- Job: hold the M8 stem of a levelling foot inside the lower end of a hollow sheet-steel leg.
- Datum: the stem's vertical axis at the leg's end. There the leg's inside faces lie 10.95 mm outward and 10.73 mm inward of the axis, and its side faces are 19 mm apart.
- Going up, the outer wall leans 14° and the inner wall 32°, both inward, so the leg gets wider. It is open at the top until its plate is fitted.
- The stem reaches 23.5 mm into the leg and must back out 13 mm with at least one diameter of thread still engaged.
- Load: 725 N upwards, plus 300 N sideways 33 mm below the leg's end.
- Number: 8,000 a year.

Thread length sets the height. With 10 mm of thread the stem can back out 13.5 mm and stay fully engaged, and 10 mm is 1.25 diameters.

The plug is a piece of 18 × 10 mm S235 bar, a steel that welds easily. Its two ends are sawn at 14° and 32° to lie along the leg's walls with 0.2 mm of play. It is 21 mm long at the bottom and 25 mm at the top, so it is dropped in from the leg's wide end and settles at the tip.

The foot pushes it back towards the wide end, so the weld carries the load. A bead round the plug is about 78 mm long. With a 1 mm throat, 725 N gives 9 MPa, and the side load adds about 300 × 33 / 490 mm³ = 20 MPa.

The M8 hole runs right through on the stem's axis. It is drilled and tapped after welding, so that heat cannot distort the thread.

The part in CadQuery (millimetres):

```python
"""Leg plug."""

from math import hypot, radians, tan
import cadquery as cq

TIP_L = 25
OUTER_LEAN = 14
INNER_LEAN = 32
LEG_T = 1.5
PLUG_W, PLUG_H, PLUG_PLAY = 18, 10, 0.2
STEM_D = 8


def slope(angle):
    return tan(radians(angle))


def inside_leg(way, z, play=0):
    """(x, z) on the inside of the leg's outer (way 1) or inner (way -1) wall; the tip lies on z = 0."""
    lean = slope(OUTER_LEAN if way > 0 else INNER_LEAN)
    return way * (TIP_L / 2 - (LEG_T + play) * hypot(1, lean)) - z * lean, z


corners = [inside_leg(way, z, PLUG_PLAY) for way, z in ((-1, 0), (1, 0), (1, PLUG_H), (-1, PLUG_H))]
plug = (
    cq.Workplane("XZ")
    .polyline(corners)
    .close()
    .extrude(PLUG_W / 2, both=True)
    .faces(">Z")
    .workplane(origin=(0, 0, 0))
    .hole(STEM_D)
)

result = plug
```
